Live current enters a hair straightener through a turning pin on the cord's axis. Distances are in mm from the hinge, toward the cord.

A spring contact wipes the pin at 24.4 with about 1.5 N; before assembly it stands 0.6 inside the pin's surface, and the pin has to push it aside as it slides in. The contact's tip points toward the cord and is bent about 0.6 away from the pin, as a lead-in. A plastic wall from 25.9 to 27.5 has a 2.7 bore, in which the pin runs with 0.2 of play. A plastic rotor is moulded round it from 27.8 to 46.5. Behind that, the stranded live core, 0.75 mm², must be joined to it in the open; the cord's sheath begins at 52.6. A soft guard is moulded over the joint later and takes any pull on the cord.

Current is 1.1 A at most, at 240 V. Plan for 100,000 a year.

One solid piece can be contact, journal and wire terminal, which avoids a joint inside the rotor. I choose C260 brass, ductile enough to be cold headed from wire and then crimped, with nickel plating for the wiping surface.

The pin is 2.5 mm across to suit the bearing, and runs from 22.9 to 50 mm. Its nose narrows by 0.6 mm in radius over 0.9 mm, which brings its end level with the waiting contact. That alone leaves no margin; the contact's bent tip makes up for the 0.1 mm that the pin can shift sideways in its bearing. The full diameter starts at 23.8 mm, ahead of the wiping point.

The rear 3.5 mm stands out behind the rotor as a crimp barrel. Its 1.4 mm bore takes the strands of a 0.75 mm² core and leaves a 0.55 mm wall to squeeze down on them. It ends 2.6 mm before the sheath, which gives the core room to enter.

The part in CadQuery (millimetres):

```python
"""Centre pin. The live contact and the rotor's front journal. Its tail is a crimp barrel for the live core."""

import cadquery as cq

CENTRE_D, CENTRE_TIP, CENTRE_END, BARREL_BORE, BARREL_L = 2.5, 22.9, 50, 1.4, 3.5

CENTRE_PROFILE = [(CENTRE_TIP, 0), (CENTRE_TIP, CENTRE_D / 2 - 0.6), (CENTRE_TIP + 0.9, CENTRE_D / 2), (CENTRE_END, CENTRE_D / 2),
                  (CENTRE_END, BARREL_BORE / 2), (CENTRE_END - BARREL_L, BARREL_BORE / 2), (CENTRE_END - BARREL_L, 0)]

result = cq.Workplane("XY").polyline(CENTRE_PROFILE).close().revolve(360, (0, 0, 0), (1, 0, 0))
```
